Behind a removable corner cover, a service person finds three controls of the robot in a row. They need a common panel that stands on the equipment shelf.

With the middle control as datum, 48 mm above the shelf:

- 42 mm to the left: selector switch, 16 mm neck.
- Middle: battery disconnect switch, 22 mm neck, with a body of 42 x 42 mm and 37 mm depth behind the panel.
- 42 mm to the right: charging socket, 22 mm neck.

The shelf has M5 threads 45 mm to each side of the middle, 14 mm behind the panel's face. Plugging in the charger pushes with up to 60 N. The shelf is fitted out from above, and the controls can go in last. Dry interior; 400 a year.

A simple angle does this: one upright face and one foot. I cut it by laser from 3 mm 5052 aluminium, which bends without cracking at a radius of one thickness, and fold it once.

The panel is 120 mm wide and 66 mm high. Its holes are 16.2 and 22.3 mm, the standard panel sizes with a little play. The 28 mm foot points backward, under the controls, so the front stays free for hands and plugs. Its screws lie below the outer controls and go in before these are mounted.

The charger's 60 N at 48 mm height bends the sheet with 2.9 N m. The socket sits almost above one screw, so I count only half the width. Over 60 mm this is 32 MPa, well below the 160 MPa at which 5052-H32 may yield, and panel and foot together give about 0.4 mm. The upper corners are rounded to 4 mm for the hands that reach in.

The model, in CadQuery:

```python
"""Charge bracket. The origin lies on the shelf, 48 below the middle control, in the panel's face, which looks toward -y; z is up."""

import cadquery as cq

SHELL_Z = 215
THICK = 3
SHEET = 2
SHELF_Z = SHELL_Z + SHEET
CLEAR = {3: 3.4, 4: 4.5, 5: 5.5, 6: 6.6, 10: 11, 12: 13}
FOOT = 28
FOOT_SCREW = 14
CHARGE_Z = 265
CHARGE_PITCH = 42
CHARGE_FEET = (-45, 45)

width = 120
height = CHARGE_Z - SHELF_Z
feet = CHARGE_FEET
holes = [(-CHARGE_PITCH, 16.2), (0, 22.3), (CHARGE_PITCH, 22.3)]
t = THICK

angle = (
    cq.Workplane("YZ")
    .moveTo(0, height + 18)
    .lineTo(0, 2 * t)
    .tangentArcPoint((2 * t, 0), relative=False)
    .lineTo(FOOT, 0)
    .lineTo(FOOT, t)
    .lineTo(2 * t, t)
    .tangentArcPoint((t, 2 * t), relative=False)
    .lineTo(t, height + 18)
    .close()
    .extrude(width / 2, both=True)
    .edges("|Y and >Z")
    .fillet(4)
)

angle = angle.cut(
    cq.Workplane("XY")
    .pushPoints([(x, FOOT_SCREW) for x in feet])
    .circle(CLEAR[5] / 2)
    .extrude(t)
)

for x, d in holes:
    angle = angle.cut(cq.Workplane("XZ").moveTo(x, height).circle(d / 2).extrude(-t))

result = angle
```
